A children's toy holds two D cells in a tube, and this part closes one end and backs the cell's spring contact; 100,000 are needed a year, and each is opened often. Measured outward from the flat ring that it sits on, four M2 × 8 screws with 4 mm heads stand at 21.6 mm radius, 90° apart, and their threads begin 3 mm below the ring's face; midway between two of them a turn latch passes 2 mm up and reaches in to 19.5 mm radius; a plug, 15 mm across from 2 to 11 mm up with a 10 mm spigot down to the face, pulls the contact's 18 mm plate against the part's back. A 1.3 mm lead leaves opposite the latch and must not tug at its joint, and the whole may stand 20 mm high.

ABS, injection moulded and drawn along the axis, takes knocks and holds all these features in one piece. Four ears 2 mm thick carry the screws, which leaves 8 − 2 − 3 = 3 mm in the thread. A tab 1.9 mm high runs out to 20.4 mm radius, so the latch overlaps it by 0.9 mm and holds that edge of the cap against the contact spring while the screws go in. The spring pushes at the middle and can tip the far edge up by some 4 mm, so a thumb must hold it down there until the screws bite.

The plug sits in a 15.2 mm well. The well's 2.2 mm floor, with a 10.2 mm hole, is clamped between plug and contact plate. A 2 mm floor would not be sure to be: the plug's spigot is 2 mm long too, and would meet the plate at the same time. The thicker floor lifts the plug by 0.2 mm, and the spigot ends that far short of the plate. A ring-shaped hollow from behind keeps the outer wall near 1.7 mm, with 0.7 mm left at the foot of the rim's notches, and the face at 1.8 mm, where a solid cap would sink. The hub left inside it, 22 mm across, backs the whole contact plate. A slot lets the lead out. It is 1.1 mm wide, to pinch the insulation; at 1.3 mm, just as wide as the lead, it would not grip it, and a tug would reach the joint. The lead is also knotted behind the slot, in the hollow, which is 6.3 mm wide there, and is left slack between knot and joint. The face stands 13.5 mm up, 2.3 mm above the plug. The rim has eight notches, and the face a fluted recess and a ring groove.

The model, in build123d:

```python
"""Battery cap."""

from math import acos, atan2, cos, degrees, radians, sin, tan
from build123d import *

def polar(radius, angle, about=(0, 0)):
    return about[0] + radius * cos(radians(angle)), about[1] + radius * sin(radians(angle))


def heading(a, b):
    return degrees(atan2(b[1] - a[1], b[0] - a[0]))


DRAFT = 0.6
LEAD_IN = 0.3
SMALL_HEAD = 2.4
TUBE_HALF = 66
RED_RING, CAP_FACE, CAP_SCREWS_R, LATCH_R = 3, 82.5, 21.6, 24.3
LEAD = 1.3
CUT = Mode.SUBTRACT
SIDE = Rot(90, 0, 0)  # stands a sketch up, with its y along z and its normal toward -y


def outline(*corners):
    """A polygon; a third number rounds that corner."""
    ends = []
    for before, corner, after in zip(corners[-1:] + corners, corners, corners[1:] + corners):
        point = Vector(*corner[:2])
        if len(corner) < 3:
            ends.append([point])
            continue
        back, on = (Vector(*before[:2]) - point).normalized(), (Vector(*after[:2]) - point).normalized()
        half, radius = acos(back.dot(on)) / 2, corner[2]
        ends.append([point + back * radius / tan(half), point + (back + on).normalized() * (radius / sin(half) - radius), point + on * radius / tan(half)])
    edges = []
    for here, then in zip(ends, ends[1:] + ends):
        edges += [Edge.make_three_point_arc(*here)] if len(here) > 1 else []
        edges.append(Edge.make_line(here[-1], then[0]))
    face = Face(Wire(edges))
    return face if face.normal_at().Z > 0 else -face


def rect(x0, x1, y0, y1, radius=None):
    return outline(*((x, y, radius) if radius else (x, y) for x, y in ((x0, y0), (x1, y0), (x1, y1), (x0, y1))))


def disc(radius, at=(0, 0)):
    return Face(Wire.make_circle(radius, Plane((*at, 0))))


def slot(a, b, width):
    way, r = heading(a, b), width / 2
    round_a, round_b = [polar(r, way + k, a) for k in (90, 180, 270)], [polar(r, way + k, b) for k in (-90, 0, 90)]
    return Face(Wire([Edge.make_three_point_arc(*round_a), Edge.make_line(round_a[2], round_b[0]), Edge.make_three_point_arc(*round_b), Edge.make_line(round_b[2], round_a[0])]))


def around(shape, count, start=0):
    return [Rot(0, 0, start + 360 * k / count) * shape for k in range(count)]


def prism(sketch, z0, z1, draft=None):
    """The sketch at z0, extruded to z1 and narrowing that way by the draft, which walls of up to 3 mm go without."""
    draft = (DRAFT if abs(z1 - z0) > 3.001 else 0) if draft is None else draft
    solids = []
    for face in (f for s in (sketch if isinstance(sketch, list) else [sketch]) for f in s.faces()):
        solid = extrude(Pos(0, 0, z0) * face, abs(z1 - z0), dir=(0, 0, z1 - z0), mode=Mode.PRIVATE, clean=False).solid()
        walls = [f for f in solid.faces() if abs(f.normal_at().Z) < 0.5]
        solids.append(solid.draft(walls, Plane((0, 0, z0), z_dir=(0, 0, z1 - z0)), draft) if draft else solid)
    return solids[0] if len(solids) == 1 else Compound(solids)


def pad(sketch, z0, z1, draft=None):
    add(prism(sketch, z0, z1, draft).solids())


def pocket(sketch, mouth, bottom, draft=None):
    add(prism(sketch, mouth, bottom, draft).solids(), mode=CUT)


def turned(*profile, at=(0, 0)):
    """A profile in (radius, z), revolved."""
    return Pos(*at) * revolve(SIDE * outline(*profile), Axis.Z, mode=Mode.PRIVATE).solid()


def drafted(z0, z1):
    return abs(z1 - z0) * tan(radians(DRAFT)) if abs(z1 - z0) > 3.001 else 0


def hole(radius, mouth, bottom, *places, draft=True):
    """Cored holes with a lead-in; the radius holds at the bottom."""
    wide, step = radius + draft * drafted(mouth, bottom), LEAD_IN if bottom > mouth else -LEAD_IN
    add([turned((0, mouth), (wide + LEAD_IN, mouth), (wide, mouth + step), (radius, bottom), (0, bottom), at=at) for at in places or [(0, 0)]], mode=CUT)


def cap_screws():
    return [polar(CAP_SCREWS_R, 45 + 90 * k) for k in range(4)]


top = CAP_FACE - TUBE_HALF - RED_RING
with BuildPart() as cap:
    add(turned((0, 0), (19.35, 0), (19.3, 2), (18.92, 2), (18.8, top - 1), (17.8, top), (0, top)))
    pad([slot(polar(19, 45 + 90 * k), at, 5.6) for k, at in enumerate(cap_screws())], 0, 2, 1)
    pad(rect(18, LATCH_R - 3.9, -2.5, 2.5), 0, 1.9)  # the tab under the latch
    add(turned((11, 0), (17.3, 0), (17.15, top - 3.4), (16, top - 1.8), (11.15, top - 1.8)), mode=CUT)
    pocket(around(outline((17.7, -0.9), (21, -2.6), (21, 2.6), (17.7, 0.9)), 8, 22.5), top, top - 3, 1)
    pocket([disc(SMALL_HEAD, at) for at in cap_screws()], top, 2, -DRAFT)
    pocket([disc(1.15, at) for at in cap_screws()], 2, 0)
    pocket(disc(14.2) - disc(13.2), top, top - 0.4)
    pocket(outline(*(polar(9.6 if k % 2 else 8.4, 6 * k) for k in range(60))), top, top - 3, 1)
    hole(7.6, top - 3, 2.2)  # the floor is 0.2 thicker than the plug's spigot is long, so that it is clamped
    hole(5.1, 2.2, 0)
    pocket(rect(-20, -16, 0.1 - LEAD / 2, LEAD / 2 - 0.1), 0, 2.2)  # lets the lead out and pinches it; the lead is knotted behind it

result = cap.part
```
